Side member of a small press frame, one left and one right. Both should be the same piece. Heights are from the base's top face; fore-and-aft distances are from the press axis.

- Base: M4 screws from below, 40 mm before and behind the axis, 11 mm inside the upright's outer face.
- Shelf, deck and bridge fit between the uprights, with M4 threads in their ends: shelf at 35 mm height, ±22 mm; deck at 132 mm, ±40 mm; bridge at 259 mm, ±40 mm.
- Load: 300 N of pressing force pulls shelf and bridge apart, 150 N an upright.
- Left only: two light barriers, M3 screws 19 mm apart, centred 16 mm before the axis at 51 and 96.5 mm, adjustable fore and aft.
- Right only: a microswitch, M2 screws 9.5 mm apart, 46 mm behind the axis at 220.5 mm, adjustable in height.
- Cooling air crosses at the motor (below 28 mm), above the shelf (56 to 91 mm) and at the hot head (149 to 251 mm).
- The case's side panel is 3 mm outside. Up to 16 mm height the base's flange stands between, 1 mm outside the upright. Its clinch nut and M4 side screw, 8 mm before the axis at 8 mm height, reach 1 and 4 mm inside the upright's outer face and need an opening there, open at the foot so that the upright can be lowered over them.
- 3,000 a year.

Each upright is a tie that carries 150 N and locates three cross members. Folded DC01 steel, 2 mm thick and zinc plated, does that without a casting tool or machined faces.

- **Form:** a plate 270 x 116 mm with one 18 mm foot turned inwards. Clinch nuts in the foot take the screws from the base.
- **Air:** three windows, 64 mm wide, open the plate at the motor, above the shelf and beside the head. The lowest also parts the foot in two.
- **Strength:** beside the windows stand two legs of 26 x 2 mm. Less the microswitch slots, 94 mm² remain: 150 / 94 = 1.6 N/mm². The windows cost nothing that matters.
- **One piece for both sides:** the left one is the right one turned half round. Each carries the slots for barriers and microswitch, and leaves one set unused.
- **Adjustment:** these slots give 1 mm each way, so barriers can be centred on their flag and the switch set to its trip height.

CAD program (CadQuery, mm):

```python
"""Upright."""

import cadquery as cq

STRIP, PLATE = 0.5, 2
CLEARANCE = {2: 2.4, 2.9: 3.4, 3: 3.4, 4: 4.5}
CLINCH = {3: (4.2, 6.3, 1.5), 4: (5.4, 7.9, 2)}  # self-clinching nuts: shank, body, height
ADJUST = 2
FLOOR_Z = 15
FLANGE = 18
AXIS_Y, UPRIGHT_W, TIE_Y, AIR_W, AIR_ZS = 60, 116, 40, 64, ((0, 45), (73, 108), (166, 268))
SHELF_Z = 63
DECK_Z = 140
BRIDGE_Z = 287
FLANGE_HOLE = 11
STROKE = 38
YOKE_Z = SHELF_Z + FLANGE
YOKE_W = 34
EYE_HOLES = 19
LIFT_FLAG = (-14, -4.5)
LIFT_EYE_ZS = (YOKE_Z + LIFT_FLAG[0] + 1, YOKE_Z + STROKE + LIFT_FLAG[1] - 1)  # each beam breaks 1 before its stop
PLATEN_T = 15.5
PLATEN_Z = 210
POST_L = 10
SHIELD_Z = PLATEN_Z + PLATEN_T + POST_L + STRIP
CARRIER_Z = SHIELD_Z + POST_L
SWITCH_Y = 106
SWITCH_DOWN = 8.5
SIDES = (-1, 1)

foot = FLOOR_Z + PLATE
height = BRIDGE_Z - foot
bend = 2 * PLATE  # outer radius; the inner one is PLATE

upright = (
    cq.Workplane("XZ")
    .moveTo(-FLANGE, 0)
    .lineTo(-bend, 0)
    .tangentArcPoint((0, bend), relative=False)
    .lineTo(0, height)
    .lineTo(-PLATE, height)
    .lineTo(-PLATE, bend)
    .tangentArcPoint((-bend, PLATE), relative=False)
    .lineTo(-FLANGE, PLATE)
    .close()
    .extrude(UPRIGHT_W / 2, both=True)
)

# air windows above and below the shelf and beside the head
for low, high in AIR_ZS:
    window = (
        cq.Workplane("YZ", origin=(0, 0, (low + high) / 2 - foot))
        .rect(AIR_W, high - low)
        .extrude(-FLANGE)
        .edges("|X")
        .fillet(5)
    )
    upright = upright.cut(window)

# one piece serves both sides
shelf_screws = [(s * 22, SHELF_Z - FLANGE_HOLE - foot) for s in SIDES]
deck_screws = [(s * TIE_Y, DECK_Z - PLATE + FLANGE_HOLE - foot) for s in SIDES]
bridge_screws = [(s * TIE_Y, BRIDGE_Z - FLANGE_HOLE - foot) for s in SIDES]
barrier_screws = [((YOKE_W - PLATE) / 2 + s * EYE_HOLES / 2, z - foot) for s in SIDES for z in LIFT_EYE_ZS]
switch_screws = [(SWITCH_Y - AXIS_Y + s * 4.75, CARRIER_Z - SWITCH_DOWN - foot) for s in SIDES]

upright = (
    upright.copyWorkplane(cq.Workplane("YZ"))
    .pushPoints(shelf_screws + deck_screws + bridge_screws)
    .circle(CLEARANCE[4] / 2)
    .cutBlind(-PLATE)
    .pushPoints(barrier_screws)
    .slot2D(ADJUST + CLEARANCE[3], CLEARANCE[3])
    .cutBlind(-PLATE)
    .pushPoints(switch_screws)
    .slot2D(ADJUST + CLEARANCE[2], CLEARANCE[2], 90)
    .cutBlind(-PLATE)
)

# clinch nuts in the flange
upright = (
    upright.copyWorkplane(cq.Workplane("XY"))
    .pushPoints([(-FLANGE_HOLE, s * TIE_Y) for s in SIDES])
    .circle(CLINCH[4][0] / 2)
    .cutBlind(PLATE)
)

result = upright
```
